- Holds one end of a thin cable tube in the middle of a hollow reducer, so that the cables never touch the spinning shaft round them.
- Datum: the reducer's output face; the tube runs back from it.
- Reducer: bore 38 mm, 18 mm deep, with a spinning part 2 mm behind it. Four M4 threads on a 48 mm circle in the face.
- Tube: aluminium, 32 mm outside, 258 mm long, free at its far end.
- Round the tube the shaft has a 36 mm bore and spins at 3,000 rpm. The tube must not touch it.
- In front, the fitting lies in a hole 62 mm across.
- Load: the tube's weight and the drag of five thin cables as the joint twists ±180°.
- 400 a year.

A long tube held at one end has only 2 mm of air round it, so the grip's length decides the shape. The tube is glued into a 32.1 mm bore. In a plain 4 mm flange that 0.1 mm of play could let the far end swing by 0.1 / 4 x 254 = 6 mm. A spigot makes the bore 18 mm long, and the swing falls to 0.1 / 18 x 240 = 1.3 mm.

The spigot is 37.97 mm across, to centre in the reducer, and 14 mm long, which leaves 6 mm to the spinning part. The flange is 58 mm across and 4 mm thick, inside the 62 mm hole, with four 4.5 mm holes for the M4 screws.

Loads are slight, so 6061-T6 bar is turned and then drilled. It is light and matches the tube.

The part in FreeCAD (millimetres):

```python
"""Guide flange."""

import math
import FreeCAD as App
import Part
from FreeCAD import Vector

UP = Vector(0, 0, 1)
ORIGIN = Vector(0, 0, 0)
BREAK = 0.5  # chamfer of turned edges
SLIP = 0.03  # off a spigot that is pushed in by hand
CLEAR = {3: 3.4, 4: 4.5, 5: 5.5, 6: 6.6, 8: 9, 10: 11, 12: 13.5, 16: 18}


def polar(r, angle):
    return r * math.cos(math.radians(angle)), r * math.sin(math.radians(angle))


def ring(z, circle, count):
    """A bolt circle that straddles the x axis."""
    return [Vector(*polar(circle / 2, 360 * (k + 0.5) / count), z) for k in range(count)]


def spun(points):
    """The solid of a half section (r, z)."""
    corners = [Vector(r, 0, z) for r, z in points]
    section = Part.Face(Part.makePolygon(corners + corners[:1]))
    return section.revolve(ORIGIN, UP, 360)


REDUCER_4_BORE = 38
GUIDE_D = 32

spigot = (REDUCER_4_BORE - SLIP) / 2
rim = 58 / 2
bore = (GUIDE_D + 0.1) / 2
start, end = -14, 4

# (r, z) from start to end, with each edge broken
outside = [
    (spigot - BREAK, start),
    (spigot, start + BREAK),
    (spigot, 0),
    (rim - BREAK, 0),
    (rim, BREAK),
    (rim, end - BREAK),
    (rim - BREAK, end),
]
inside = [
    (bore + BREAK, start),
    (bore, start + BREAK),
    (bore, end - BREAK),
    (bore + BREAK, end),
]
piece = spun(outside + inside[::-1])

# reducer 4 output
holes = [Part.makeCylinder(CLEAR[4] / 2, end + 2, p, UP) for p in ring(-1, 48, 4)]

result = piece.cut(holes)
Part.show(result)
```
